Inside a small survey aircraft, a level shelf carries the electronics and holds the mapping camera under it. It lies between two side frames, 66 mm apart inside and 3 mm thick, and ends at a bulkhead; there is 194 mm of length ahead of that bulkhead. Each frame has three slots of 20.2 x 3.2 mm, centred 25, 90 and 160 mm ahead of the bulkhead.

On top, centred 38 mm ahead of it, stands a power board on M3 spacers at 53 mm across by 59 mm along. An autopilot on a soft pad, 36 mm wide and 70 mm long, is centred at 131 mm. The 0.2 kg camera hangs below on four M3 rubber buffers at 50 by 68 mm, centred at 143 mm, and sees 5 g in a hand launch. We build 300 a year.

The load is small: 0.2 kg at 5 g is 10 N, or 2.5 N at each buffer, and each buffer hangs 8 mm from a side frame. What matters is that the holes line up and the frames stay square. Laser-cut birch plywood does both, needs no tool at 300 a year and glues well to the frames.

The sheet is 3 mm, which leaves a 0.1 mm glue line above and below in the slots. Three 20 mm tabs on each side run right through the frames, 72 mm overall. The panel is 185 mm long and butts against the bulkhead.

All eight screw holes are 3.4 mm, for M3 with clearance. The middle carries little, so I open it: 42 x 60 mm under the board and 22 x 54 mm under the autopilot. The pad still rests on 7 mm along its sides and 8 mm at its ends. Between the two openings, 36 mm of full sheet ties the frames together.

The part in FreeCAD (millimetres):

```python
"""Shelf. x runs to port, y aft and z up; the bulkhead's front face is at y = 640, and the shelf's underside at z = 0."""

import FreeCAD as App
import Part
from FreeCAD import Vector

PLY = 3  # birch plywood
SIDES = (1, -1)  # port, starboard
BAY_HALF = 36
PORT_Y = 497
FRAME_Y = (160, 640)
FRAME_IN = BAY_HALF - PLY
SHELF_FROM = 455
TAB = 20
SHELF_TABS = (480, 550, 615)
DAMPERS = (50, 68)
AUTOPILOT_Y = 509
BOARD_Y = 602
BOARD_HOLES = (53, 59)
M3 = 3.4


def tabbed(first, last, tabs):
    """A panel that lies between the side frames."""
    panel = Part.makeBox(2 * FRAME_IN, last - first, PLY, Vector(-FRAME_IN, first, 0))
    return panel.multiFuse([
        Part.makeBox(2 * BAY_HALF, TAB, PLY, Vector(-BAY_HALF, y - TAB / 2, 0))
        for y in tabs
    ]).removeSplitter()


def grid(spacing, y=0):
    return [(u * spacing[0] / 2, y + v * spacing[1] / 2) for u in SIDES for v in SIDES]


def rounded_box(width, length, radius, y):
    block = Part.makeBox(width, length, PLY, Vector(-width / 2, y - length / 2, 0))
    return block.makeFillet(radius, [e for e in block.Edges if e.BoundBox.ZLength > PLY / 2])


shelf = tabbed(SHELF_FROM, FRAME_Y[1], SHELF_TABS)
cutouts = [
    Part.makeCylinder(M3 / 2, PLY, Vector(x, y, 0))
    for x, y in grid(DAMPERS, PORT_Y) + grid(BOARD_HOLES, BOARD_Y)
]
cutouts.append(rounded_box(42, 60, 6, BOARD_Y))
cutouts.append(rounded_box(22, 54, 6, AUTOPILOT_Y))
shelf = shelf.cut(cutouts)

result = shelf
Part.show(result)
```
